Our robot does handstands with its forearms on the floor, so its hands are also its feet. Design the hand; it doesn't grip.

Datum is the elbow axis. The forearm bracket ends in a flat face 22 mm from it, 20 mm wide across the arm (10 mm either side of the axis), with four M3 holes on a 14 mm circle at 45°. Its inside is open to a screwdriver. The elbow servo's lead runs along the bracket's edge on the floor side and must not be pinched.

The elbow can hold 0.6 N m for long. Each arm normally carries 8 N, but a sway can put all 16 N on one hand. The hand must support the robot over at least 34 mm, measured parallel to the elbow axis. Hard floors, frequent falls. 2,000 a year, one part for both sides.

If a hand stood on its tip alone, about 81 mm from the elbow, 8 N would ask 0.65 N m, more than the elbow holds. So it needs a second contact close in. I make that the edge of the bolting flange: a heel 38 mm wide, standing 1.5 mm proud of the bracket's edge so that the lead stays off the floor.

From the flange's other edge a blade rises and curls back 23°, which brings the tip down to the floor while the arm tilts only about 9°. It is one piece of 1.5 mm 5052-H32, laser cut and bent twice.

Two triangular windows lighten it. At the base of the one nearer the flange about 16 mm of metal is left, and 16 N on the tip gives 16 × 37 / (16 × 1.5² / 6) = 99 MPa, under the sheet's yield of about 190.

The finger overhangs two bolts, so they are driven from inside the bracket. Their holes lie beside the bend and are drilled after it.

CAD program (CadQuery, mm):

```python
"""Hand. The flange bears on the bracket's end face at z = 0, 22 mm from the elbow axis; the blade rises from its +x edge and curls back over it."""

import math
import cadquery as cq

T, BEND_R = 1.5, 1.5
SETBACK = T + BEND_R  # of a square bend, from its outer face
M3_HOLE = 3.2
SHAFT_HOLE = 8
CIRCLE_R = 7
WEB_BOLTS = [(CIRCLE_R * math.cos(math.radians(a)), CIRCLE_R * math.sin(math.radians(a))) for a in (45, 135, 225, 315)]
HAND_ROOT, HAND_HALVES, HAND_LENGTHS, HAND_ANGLE = 11.5, (19, 16.5, 11), (28.5, 32), 23
HAND_WINDOWS = [(7, 23, 10.5), (24, 7.5, 10.5)]  # tip, base and half width of each triangle
HAND_WINDOW_R = 1.5
HAND_HEEL = 11.5  # the flange's edge carries the handstand; it stands proud of the bracket, to keep the elbow's lead off the floor


def setback(angle):
    """From the outer faces' corner to the start of a bend."""
    return SETBACK * math.tan(math.radians(angle / 2))


def fold(plane, edge, half, angle, start):
    """The bend that leaves a panel at x = edge, and the plane of the next panel, which begins at x = start."""
    section = cq.Plane(origin=plane.toWorldCoords((edge, 0, 0)), xDir=plane.yDir, normal=plane.xDir)
    bend = (
        cq.Workplane(section)
        .rect(2 * half, T, centered=(True, False))
        .revolve(angle, (0, SETBACK), (-1, SETBACK))
    )
    turned = (
        cq.Location(plane)
        * cq.Location((edge, 0, SETBACK))
        * cq.Location((0, 0, 0), (0, 1, 0), -angle)
        * cq.Location((-start, 0, -SETBACK))
    )
    return bend, cq.Plane(turned)


def window(plane, point, base, half):
    """The cutter of a triangular window with rounded corners."""
    at_point, at_base = ("<X", ">X") if point < base else (">X", "<X")
    triangle = (
        cq.Sketch()
        .polygon([(point, 0), (base, -half), (base, half), (point, 0)])
        .vertices(at_point)
        .fillet(1)
        .reset()
        .vertices(at_base)
        .fillet(HAND_WINDOW_R)
        .reset()
    )
    return cq.Workplane(plane).placeSketch(triangle).extrude(T)


(root, knuckle, tip), (palm_l, finger_l), knee = HAND_HALVES, HAND_LENGTHS, setback(HAND_ANGLE)
first, palm = fold(cq.Plane.XY(), HAND_ROOT - SETBACK, root, 90, BEND_R)
second, finger = fold(palm, palm_l - knee, knuckle, HAND_ANGLE, knee)

flange = (
    cq.Workplane("XY")
    .box(HAND_HEEL + HAND_ROOT - SETBACK, 2 * root, T, centered=(False, True, False))
    .translate((-HAND_HEEL, 0, 0))
    .edges("|Z and <X")
    .fillet(1)
    .cut(cq.Workplane("XY").circle(SHAFT_HOLE / 2).extrude(T))
    .cut(cq.Workplane("XY").pushPoints(WEB_BOLTS).circle(M3_HOLE / 2).extrude(T))
)

palm_panel = (
    cq.Workplane(palm)
    .polyline([(BEND_R, -root), (palm_l - knee, -knuckle), (palm_l - knee, knuckle), (BEND_R, root)])
    .close()
    .extrude(T)
    .cut(window(palm, *HAND_WINDOWS[0]))
)

finger_outline = (
    cq.Sketch()
    .polygon([(knee, -knuckle), (finger_l, -tip), (finger_l, tip), (knee, knuckle), (knee, -knuckle)])
    .vertices(">X")
    .fillet(1)
    .reset()
)
finger_panel = (
    cq.Workplane(finger)
    .placeSketch(finger_outline)
    .extrude(T)
    .cut(window(finger, *HAND_WINDOWS[1]))
)

result = flange.union(first).union(palm_panel).union(second).union(finger_panel)
```
